The two sheet-steel half shells of a robot's body are open at the top and need a flange there: it stiffens the edge and holds the shell down on the frame. One flange per half, 240 a year, and the same piece should fit both halves when turned by 180°.

From the body's centre, x forward and y left: the shell's inner faces are at x = ±398 and y = 328, with 98 mm corner radii, and the half ends at y = 0.5. The frame's top plate lies directly below, 2 mm under the shell's upper edge, and reaches to 4 mm inside the outer skin. It has M4 threads at (±387, 40), (±387, 180), (±240, 317) and (0, 317). A laser scanner's head, 64 mm in diameter, comes up at (330, 260). A 250 N push on the shell must not bend its edge.

A flange folded from the shell itself would have to follow the 98 mm corners, which a press brake can't do. So the flange is a separate flat band, laser-cut from 2 mm S235 like the shell and welded inside its upper edge. At 2 mm it fills the step above the top plate exactly and can be ground flush.

The band is 20 mm wide. The scanner sets the limit: its head reaches 74.4 mm from the corner's centre, and the band's inner edge has a radius of 78 mm there, so 3.6 mm stay free. Flat in its plane, 20 mm is also stiff against a push from the side.

Seven 4.5 mm holes sit 11 mm from the outer edge, about the middle of the band. Their pattern is symmetrical, so one cut part serves both halves.

CAD program (CadQuery, mm):

```python
"""Shell ring. Welded into the shell's upper edge and ground flush."""

import cadquery as cq

LENGTH, WIDTH, CORNER = 800, 660, 100
SEAM = 1
SHEET = 2
FLANGE = 20
CLEAR = {3: 3.4, 4: 4.5, 5: 5.5, 6: 6.6, 8: 9, 10: 11, 12: 13.5}
EDGE_X, EDGE_Y = LENGTH / 2 - 13, WIDTH / 2 - 13  # line of the cover screws
SHELL_TOP_SCREWS = [(-EDGE_X, 40), (-EDGE_X, 180), (-240, EDGE_Y), (0, EDGE_Y), (240, EDGE_Y), (EDGE_X, 180), (EDGE_X, 40)]


def plan(inset):
    """The body's outline, moved in by inset, as a plate."""
    return (
        cq.Workplane("XY")
        .rect(LENGTH - 2 * inset, WIDTH - 2 * inset)
        .extrude(SHEET)
        .edges("|Z")
        .fillet(CORNER - inset)
    )


half = cq.Workplane("XY", origin=(0, SEAM / 2, 0)).box(LENGTH, WIDTH, SHEET, centered=(True, False, False))

result = (
    plan(SHEET)
    .cut(plan(SHEET + FLANGE))
    .intersect(half)
    .faces(">Z")
    .workplane(origin=(0, 0, 0))
    .pushPoints(SHELL_TOP_SCREWS)
    .hole(CLEAR[4])
)
```
